Two identical posts hold up the middle of a deck in a chiller, one on each side; that makes 2,000 a year. The deck's underside is 274 above the base. Datum: on the base, x outward, y along the cabinet.

Screws ST4.2 come through base and deck at x 11.5, y ±22. Each post bears 150 N in a 3 g shock. The right one also steadies refrigerant pipes: two P-clips for M4 screws seat at x 4, at y −26, z 235.5 and at y 10.5, z 98. A solenoid valve is slid in from outside at y 5.5, z 248, and its coil, 30 across, must end up inboard of the post.

Room: y −40 to 38, x −15 to 26. The air is warm and sometimes damp.

150 N is little, so stiffness and access shape this post more than strength. It is one piece of 1.5 mm DC01, laser cut, bent and zinc-plated.

The web is 72 mm wide, with a 9 mm flange along each side against buckling. Feet 20 mm long turn outward at both ends, where the screws from base and deck bite into 3.3 mm holes.

The valve's coil has to pass through the web, so there is a 36 mm hole at its height: 3 mm of play all round for a pipe set that is brazed before it goes in. Beside the hole at least 36 mm of section is left, and 150 / (36 × 1.5) is under 3 MPa.

Two 7.1 mm holes take press-in M4 standoffs that bring the clips out to x 4. On the left post these holes stay empty, which costs less than a second part.

The model, in OpenSCAD:

```openscad
// Post. Stands between base and deck. The right one carries the pipe clips, and the hot gas valve passes through it

$fn = 96;
eps = 0.01;

SHEET = 1.5;
PLATE = 2;
BASE_Z = 70;
DECK_Z = 348;
FLOOR_Z = BASE_Z + PLATE;
STANDOFF = 7.1;
PILOT = 3.3;
POST_W = 72;
POST_LEG = 9;
POST_FOOT = 20;
POST_Y = 262;
TUBE_PITCH = 25.4;
HAIRPINS = 9;
COIL_Z = 212;
PIPE_X = 138;
LINK = 28;
TEE = 7;
EVAP_AT = [69, 300, 450.5];
EVAP_PORTS = [20, 77];
HOT_Y = 215;
RISER_Y = EVAP_AT.y + EVAP_PORTS[0];
CLIMB_Y = 285;
HOT_Z = COIL_Z + (HAIRPINS - 0.5) * TUBE_PITCH / 2;
CLIP_H = 6.3;
CLIP_HOLE = 12.5;
CLIP_LEGS = 1;
CLIP_STAND = 4;
CLIP_Z = 170;
BYPASS_Y = (HOT_Y + RISER_Y) / 2;

POST_AT = [PIPE_X - CLIP_H - CLIP_STAND, POST_Y, FLOOR_Z];
POST_H = DECK_Z - PLATE - FLOOR_Z;
POST_HOLES = [for (z = [-PLATE, POST_H + PLATE], s = [-1, 1]) [11.5, s * 22, z]];
CLIP_SCREWS = [
    [PIPE_X - CLIP_H + CLIP_LEGS, HOT_Y + TEE + LINK / 2, HOT_Z - CLIP_HOLE],
    [PIPE_X - CLIP_H + CLIP_LEGS, CLIMB_Y - CLIP_HOLE, CLIP_Z]
];

module holes(places, d, turn = [0, 0, 0], depth = 12) {
    for (p = places)
        translate(p) rotate(turn) cylinder(d = d, h = depth, center = true);
}

// A flange that ends at x = 0, bent at radius t; a negative leg folds down.
module flange(leg, length, t, gap) {
    middle = [-2 * t, 2 * t];
    translate([0, 0, leg < 0 ? t : 0])
        mirror([0, 0, leg < 0 ? 1 : 0])
            rotate([90, 0, 0])
                linear_extrude(length, center = true)
                    polygon(concat(
                        [[-gap - eps, 0]],
                        [for (i = [0:24]) let (a = -90 + i * 3.75) middle + 2 * t * [cos(a), sin(a)]],
                        [[0, abs(leg)], [-t, abs(leg)]],
                        [for (i = [0:24]) let (a = -i * 3.75) middle + t * [cos(a), sin(a)]],
                        [[-gap - eps, t]]
                    ));
}

// A sheet w wide and h high with flanges at its sides and ends. The corners are relieved.
module tray(w, h, t, side, end) {
    gap = 2 * t + 1;
    translate([-w / 2 + gap, gap, 0]) cube([w - 2 * gap, h - 2 * gap, t]);
    translate([0, h / 2, 0]) {
        for (a = [0, 180])
            rotate([0, 0, a]) translate([w / 2, 0, 0]) flange(side, h - 2 * gap, t, gap);
        for (a = [90, 270])
            rotate([0, 0, a]) translate([h / 2, 0, 0]) flange(end, w - 2 * gap, t, gap);
    }
}

module post() {
    difference() {
        rotate([90, 0, 90]) tray(POST_W, POST_H, SHEET, -POST_LEG, POST_FOOT);
        holes(POST_HOLES, PILOT);
        holes([for (p = CLIP_SCREWS) p - POST_AT], STANDOFF, [0, 90, 0]);
        holes([[0, BYPASS_Y - POST_Y, HOT_Z - FLOOR_Z]], 36, [0, 90, 0]);
    }
}

post();
```
